Background: each stator tooth of a 230 V servo motor carries one coil, and this piece insulates one side of that coil from the iron and from the next phase.

With x radial along the tooth's middle and y across it, in mm:

- Tooth flank at y 5.25, from x 39.5 to 51.5; yoke face at x 51.5.
- The shoe runs from (39.5, 5.25) to (37.4, 8.6). Slot corners have radius 0.5.
- The slot's middle lies at 15°; an equal liner and coil lie beyond it.
- The coil is wound tight over the insulation, 4.5 thick at the shoe and 5 at the yoke. The slot must be open for winding and closed afterwards.
- Iron length 32; at least 2 of surface distance from wire to iron at the ends.
- Winding at about 120 °C; varnished.
- 288,000 a year.

The coil needs insulation all round but can only be wound into an open slot. One folded strip does both: its two flaps stand open for the wire, then close over it. I cut it from a polyester laminate, PET film between fleeces, on a steel-rule die and fold it hot over a form, so it keeps its shape.

The strip follows yoke, flank and shoe, then crosses the slot's mouth. Its flaps end at radii 43 and 47.5, so they lap by 4.5 and leave no straight path between phases.

The laminate is 0.25 thick. The inner flap lies straight under the outer one, so its inner face stands 0.56 from the slot's middle. The coil's inner corner comes to within 0.63, which leaves little for a thicker one. A thin one also passes the coil's heat better.

At 37 long, it stands 2.5 past the iron at each end. Outer fold radii of 0.5 match the slot's corners.

The part in CadQuery (millimetres):

```python
"""Slot liner. It wraps one side of a coil all round. The flaps are held open for winding, and then lap each other by 4.5:
two liners part the phases and shut the slot's mouth, and every way from wire to iron is 2.5 or longer."""

from math import cos, radians, sin
import cadquery as cq

SHEET = 0.5
SHEETS = 64
TEETH = 12
BORE_R = 37
TOOTH_W = 10.5
SLOT_IN = 39.5
SLOT_OUT = 51.5
SHOE_ANGLE = 13
SHOE_TIP = 1.4
LINER_T = 0.25
LINER_LAP = 2.5                 # past each end of the iron
FLAP_PLAY = 0.04                # from the slot's middle
FLAP_ENDS = (43, 47.5)          # radii at which the outer and the inner flap end
STACK = SHEETS * SHEET
HALF_PITCH = 180 / TEETH


def polar(r, angle):
    return r * cos(radians(angle)), r * sin(radians(angle))


SHOE_CORNER = polar(BORE_R + SHOE_TIP, SHOE_ANGLE)


def beside_middle(r, gap):
    """A point in the slot, at that gap from the slot's middle."""
    return cq.Vector(polar(r, HALF_PITCH)) + cq.Vector(polar(gap, HALF_PITCH - 90))


def meet(a, b):
    """The point where two lines cross, each given by a point and a direction."""
    (p, u), (q, v) = a, b
    return p + u * ((q - p).cross(v).z / u.cross(v).z)


def liner_face(inset):
    """Corners of the liner's outer face, or with an inset of its inner one: outer flap, yoke, tooth, shoe and on across the slot's mouth, inner flap."""
    outer, inner = FLAP_PLAY + inset, FLAP_PLAY + LINER_T + 0.02 + inset
    middle, root = cq.Vector(polar(1, HALF_PITCH)), cq.Vector(SLOT_IN, TOOTH_W / 2)
    shoe = (cq.Vector(SHOE_CORNER) - root).normalized()
    sides = [(beside_middle(0, outer), middle), (cq.Vector(SLOT_OUT - inset, 0), cq.Vector(0, 1)),
             (cq.Vector(0, TOOTH_W / 2 + inset), cq.Vector(1, 0)),
             (root + cq.Vector(shoe.y, -shoe.x) * inset, shoe), (beside_middle(0, inner), middle)]
    return [beside_middle(FLAP_ENDS[0], outer), *[meet(a, b) for a, b in zip(sides, sides[1:])], beside_middle(FLAP_ENDS[1], inner)]


def at_bends(points):
    """Picks the upright edges at the bends of a face, which are all its corners but the two ends."""
    return lambda edge: any((edge.Center() - p).Length < 1e-3 for p in points[1:-1])


outside = liner_face(0)
inside = liner_face(LINER_T)

result = (
    cq.Workplane("XY", origin=(0, 0, -STACK / 2 - LINER_LAP))
    .polyline(outside + inside[::-1]).close()
    .extrude(STACK + 2 * LINER_LAP)
    .edges("|Z").filter(at_bends(inside)).fillet(LINER_T)
    .edges("|Z").filter(at_bends(outside)).fillet(2 * LINER_T)
)
```
